- Holds one end of a toothed belt inside a sliding carrier, and moves along it to set the belt's tension.
- Datum: the carrier's axis. The passage is 9.2 mm wide, and 14 mm wide from 4 mm below the axis to 2 mm above it. Its ceiling is 10.2 mm above the axis.
- Belt: AT3, 3 mm pitch, 8 mm wide, back 0.8 mm, teeth 1.1 mm high. Its back runs along the ceiling, teeth down.
- An M4 screw, 3.5 mm above the axis, draws this part toward a fixed anchor.
- Room from the anchor to the carrier's end: 52 mm, including the 4 mm screw head and the travel for tensioning.
- Load: 145 N pretension plus 95 N thrust, reversing.
- 600 a year.

The ceiling already backs the belt, so this part only needs teeth that trap it from below. Twelve grooves at 3 mm pitch share 240 N, which is 20 N a tooth, or 2.8 MPa on a flank 8 x 0.9 mm. That sets the length at 37.5 mm and leaves room for tensioning.

The screw pulls 6 mm below the belt's cords, and so tries to tip the clamp. A foot 13.7 mm wide in the passage's side ledges holds it, and slides with 0.15 mm of play a side.

I mill it from 6061 bar. The tooth grooves have 30° flanks and run straight across, so one form cutter does them all. A 4.5 mm hole runs the full length for the screw, with 2.5 mm of metal between it and the grooves. The screw's head bears on the plain end face.

The part in FreeCAD (millimetres):

```python
"""Tension belt clamp."""

import math
import FreeCAD as App
import Part
from FreeCAD import Vector

X = Vector(1, 0, 0)

DIE_R = 0.4
CARRIER_D = 22
AT3 = dict(pitch=3, teeth=20, line=0.2, high=1.1, tip=1.5)
CLAMP_FLANK = 30


def radii(belt):
    """Pitch circle, tips and roots of the pulley; an AT belt's teeth bear on the roots."""
    pitch = belt["pitch"] * belt["teeth"] / (2 * math.pi)
    return pitch, pitch - belt["line"], pitch - belt["line"] - belt["high"]


BELT_WAY = (4.6, 10.2, 7, -4, 2)  # through the carrier: half width, the ceiling that backs the belt; the clamps' ledges: half width, from, to
BELT_CLAMP_L, BELT_CLAMP_TEETH, BELT_CLAMP_TOOTH_H, BELT_CLAMP_PLAY, TENSION_Z = 37.5, 12, 0.9, 0.15, 3.5  # twelve teeth hold 300 N
BELT_CLAMP_TOP = radii(AT3)[2] + BELT_CLAMP_TOOTH_H
TENSION_CLAMP_HOLE_D = 4.5


def mirrored(half):
    """The whole outline from its right half."""
    return [*half, *[(-u, v) for u, v in reversed(half)]]


def prism(points, way):
    """Extrudes the closed outline through points."""
    return Part.Face(Part.makePolygon([*points, points[0]])).extrude(way)


def tooth_gaps(xs, width, floor, top):
    """Gaps for a belt's teeth, at xs along it; width is that of their floor."""
    outline = mirrored([(width / 2, floor), (width / 2 + (top - floor) * math.tan(math.radians(CLAMP_FLANK)), top)])
    return [prism([Vector(x + u, -CARRIER_D / 2, v) for u, v in outline], Vector(0, CARRIER_D, 0)) for x in xs]


def belt_clamp_grooves():
    return [(k - (BELT_CLAMP_TEETH - 1) / 2) * AT3["pitch"] for k in range(BELT_CLAMP_TEETH)]


def belt_clamp_section():
    half, _, ledge, low, high = BELT_WAY
    p = BELT_CLAMP_PLAY
    return mirrored([
        (ledge - p - DIE_R, low),
        (ledge - p, low + DIE_R),
        (ledge - p, high - p - DIE_R),
        (ledge - p - DIE_R, high - p),
        (half - p, high - p),
        (half - p, BELT_CLAMP_TOP),
    ])


part = prism([Vector(-BELT_CLAMP_L / 2, y, z) for y, z in belt_clamp_section()], X * BELT_CLAMP_L)
gaps = tooth_gaps(belt_clamp_grooves(), AT3["tip"], radii(AT3)[2], BELT_CLAMP_TOP)
hole = Part.makeCylinder(TENSION_CLAMP_HOLE_D / 2, BELT_CLAMP_L, Vector(-BELT_CLAMP_L / 2, 0, TENSION_Z), X)
part = part.cut(Part.makeCompound(gaps)).cut(hole)

result = part.removeSplitter()
Part.show(result)
```
